Design the floor of the middle tray of a delivery robot, which carries 17 kg of dishes and must keep spills in; 200 a year. From the robot's middle, x rearward, it meets a flat wall at x −173 in front and a mast at the rear, a half oval 90 wide and 35 deep with its flat face at x 222, sides 7 deep, corners of radius 22 and a crown of radius 68; both are 1.5 mm sheet, with slots for 20 mm wide tabs at y ±140 in the wall and y 0 in the mast. Rims of 1.2 mm close the rest: outside they follow a radius of 270 in front, flats at y ±250, arcs of the same radius from about (102, 250) to (254, 74) on each side, and from there a flat at x 254 in to the mast. The mast's front is a sheet of its own and stands first; the tray goes on with its rims, then the wall comes from the front and the mast's back from above.

The floor spans 395 mm from wall to mast. Taken as a strip 497 mm wide, 2 mm steel sags about 1.9 mm under 167 N, and 1.2 mm would sag about 9 mm. That takes both ends as held across their width, but the mast holds only 90 mm; the rims welded to the floor's edge carry the rest to it, and stiffen the floor. I choose 2 mm S235, laser-cut flat, because every edge is welded.

Tabs 20 mm wide reach through the wall and the mast's front. They set the tray's height and hold it during welding, so no jig is needed for its level.

The outline lies 0.1 mm inside the rims. Round the mast it is notched with 0.2 mm of room, and the floor runs on beside the mast in thin tips, which the sealing weld closes. The floor has no holes, so spills meet only welded seams.

The model, in OpenSCAD:

```openscad
// Middle tray.

$fn = 720;

PLAN_R = 270;
HALF_WIDTH = 250;
CREASE_R = 3;
CREASE_LEG = 7;  // straight between a crease and a rolled arc
SKIN_T = 1.2;
PANEL_T = 1.5;
FIT_UP = 0.1;  // gap round a plate that is welded into a rolled piece
KEY_L = 20;
TRAY_T = 2;
TRAY_REAR_X = 254;
TRAY_REAR_Y = 74;
MAST_FIT = 0.2;
TRAY_TIP_Y = 26.5;
WALL_KEYS = 280;
WALL_X = -173;
MAST_X = 222;
MAST_W = 90;
MAST_DEEP = 35;
MAST_SIDE = 7;
MAST_CORNER_R = 22;
MAST_CROWN_R = 68;
SIDES = [-1, 1];
FAR = 2000;

// The direction of the straight that joins two bends (x, y, r).
function heading(a, b) =
    atan2(b.y - a.y, b.x - a.x) + asin((a[2] - b[2]) / norm([b.x - a.x, b.y - a.y]));

// The points of the left-hand arc round a bend, between its two neighbours.
function arc(before, bend, after, inset = 0) =
    let (
        start = heading(before, bend),
        turn = (heading(bend, after) - start + 720) % 360,
        steps = max(1, ceil(turn * $fn / 360)),
        r = bend[2] - inset
    )
    [for (i = [0 : steps])
        let (a = start + turn * i / steps)
        [bend.x + r * sin(a), bend.y - r * cos(a)]];

// The face inside a closed line of bends; inset moves the line to its left.
module plate(bends, inset = 0) {
    n = len(bends);
    polygon([for (i = [0 : n - 1])
        each arc(bends[(i + n - 1) % n], bends[i], bends[(i + 1) % n], inset)]);
}

// The bends of a tray's outline: the base's, with the rear flat drawn in to the mast.
function tray_plan() =
    let (
        reach = norm([PLAN_R - CREASE_R, CREASE_LEG]),
        y = HALF_WIDTH - CREASE_R,
        side = [sqrt(reach * reach - y * y), y],
        rear = [TRAY_REAR_X - CREASE_R, TRAY_REAR_Y],
        chord = side - rear,
        length = norm(chord),
        centre = (rear + side) / 2
            + [-chord.y, chord.x] / length * sqrt(reach * reach - length * length / 4),
        half = [
            [rear.x, rear.y, CREASE_R],
            [centre.x, centre.y, PLAN_R],
            [side.x, side.y, CREASE_R],
            [-side.x, side.y, CREASE_R]
        ]
    )
    concat(
        half,
        [[0, 0, PLAN_R]],
        [for (i = [3 : -1 : 0]) [half[i].x, -half[i].y, half[i][2]]]
    );

// The bends of the mast's back, from its left front edge round to its right.
function mast_plan() =
    let (x = MAST_X + MAST_SIDE, y = MAST_W / 2 - MAST_CORNER_R)
    [
        [MAST_X, -MAST_W / 2, 0],
        [x, -y, MAST_CORNER_R],
        [MAST_X + MAST_DEEP - MAST_CROWN_R, 0, MAST_CROWN_R],
        [x, y, MAST_CORNER_R],
        [MAST_X, MAST_W / 2, 0]
    ];

// The face that the mast covers, with a gap all round.
module mast_section(gap = 0) {
    bends = mast_plan();
    polygon(concat(
        [[MAST_X - gap, -MAST_W / 2 - gap]],
        [for (i = [1 : 3]) each arc(bends[i - 1], bends[i], bends[i + 1], -gap)],
        [[MAST_X - gap, MAST_W / 2 + gap]]
    ));
}

WALL_KEY_Y = [for (s = SIDES) s * WALL_KEYS / 2];

// A tray's floor inside its rim, notched for the mast; front_x ends it at the wall.
module tray_face(gap, mast_gap, tip_y, front_x) {
    difference() {
        plate(tray_plan(), SKIN_T + gap);
        mast_section(mast_gap);
        translate([TRAY_REAR_X, 0])
            square([20, 2 * tip_y], center = true);
        translate([front_x - FAR, -FAR / 2])
            square(FAR);
    }
}

linear_extrude(height = TRAY_T) {
    tray_face(FIT_UP, MAST_FIT, TRAY_TIP_Y, WALL_X + FIT_UP);
    for (p = concat([[MAST_X, 0]], [for (y = WALL_KEY_Y) [WALL_X, y]]))
        translate(p)
            square([2 * PANEL_T, KEY_L], center = true);
}
```
